Two antennas and a rear camera must stand out behind the roof of a delivery robot, and something has to carry them there.

Measure from the roof's rear edge and from the robot's middle. The roof has eight M5 threads: rows 44 and 77 mm ahead of the edge, each at 27 and 80 mm either side. A door hinge runs along the roof 150 mm left of the middle; stay 30 mm clear of it ahead of the edge. The antennas, 36 mm across with M16 studs and nuts underneath, stand 86 mm behind the edge and 130 mm either side. The camera's bracket hangs from two M5 screws on the middle line, 26 and 48 mm behind the edge.

Don't reach more than 150 mm behind the roof. Someone will lean on it: take 300 N at an antenna. Outdoors, 30 a year.

All the fixings lie in one plane, so a flat plate is enough: 5052 aluminium, laser-cut and powder coated, with no bends.

Leaning decides the thickness. 300 N at 86 mm from the roof's edge is 26 N m. The plate is 200 mm wide there, but the antenna stands off to one side, so count only the 100 mm on that side: 4.76 mm sheet sees 68 MPa, against a minimum yield of 160. Thin skin sheet of 2.28 mm would see about 300 and bend for good.

On the roof the plate is 200 mm wide, which keeps it 50 mm from the hinge line. Behind the edge it spreads into two rounded lobes, 352 mm over both, so each antenna has metal all round its nut. It ends 132 mm behind the roof, and between the lobes the edge is cut back where only the camera's bracket hangs.

The antenna holes are 16.5 mm; all ten screw holes are 5.5 mm. The large radii leave no sharp corner at head height for a child.

CAD program (FreeCAD, mm):

```python
"""Antenna plate. x runs rearward, with the roof's rear edge at x = 62; y = 0 is the robot's middle, and the plate lies on the roof at z = 0."""

from math import sin, tan
import FreeCAD as App
import Part
from FreeCAD import Vector

HEAVY = 4.76
CLEAR = {3: 3.4, 4: 4.5, 5: 5.5, 6: 6.6, 8: 9, 10: 11}
BOX_REAR = 62
REAR_POSTS, EAR_R = (148, 130), 46
EAR_SCREWS = [(x, y) for x in (-15, 18) for y in (-80, -27, 27, 80)]
POD_SCREWS = [(x, 0) for x in (88, 110)]


def outline(points):
    """A face through rounded corners (x, y, radius)."""
    spots, arcs, edges = [Vector(x, y, 0) for x, y, r in points], [], []
    for k, (here, point) in enumerate(zip(spots, points)):
        back, on = ((spots[j % len(spots)] - here).normalize() for j in (k - 1, k + 1))
        half, r = back.getAngle(on) / 2, point[2]
        middle = here + (back + on).normalize() * (r / sin(half) - r)
        arcs.append((here + back * (r / tan(half)), middle, here + on * (r / tan(half))))
    for a, b in zip(arcs, arcs[1:] + arcs[:1]):
        edges += [Part.Arc(*a).toShape(), Part.makeLine(a[2], b[0])]
    return Part.Face(Part.Wire(edges))


def rods(points, d, depth):
    """Cylinders that stand on the roof."""
    return [Part.makeCylinder(d / 2, depth, Vector(x, y, 0)) for x, y in points]


x, y = REAR_POSTS
half = [(-32, 100, 10), (BOX_REAR + 6, 100, 20), (x - 30, y + EAR_R, 40), (x + EAR_R, y + EAR_R, 42), (x + EAR_R, y - 34, 40), (x - 12, 36, 50)]
plate = outline(half + [(u, -v, r) for u, v, r in half[::-1]]).extrude(Vector(0, 0, HEAVY))
plate = plate.cut(rods([(x, -y), (x, y)], 16.5, HEAVY))
plate = plate.cut(rods(EAR_SCREWS + POD_SCREWS, CLEAR[5], HEAVY))

result = plate
Part.show(result)
```
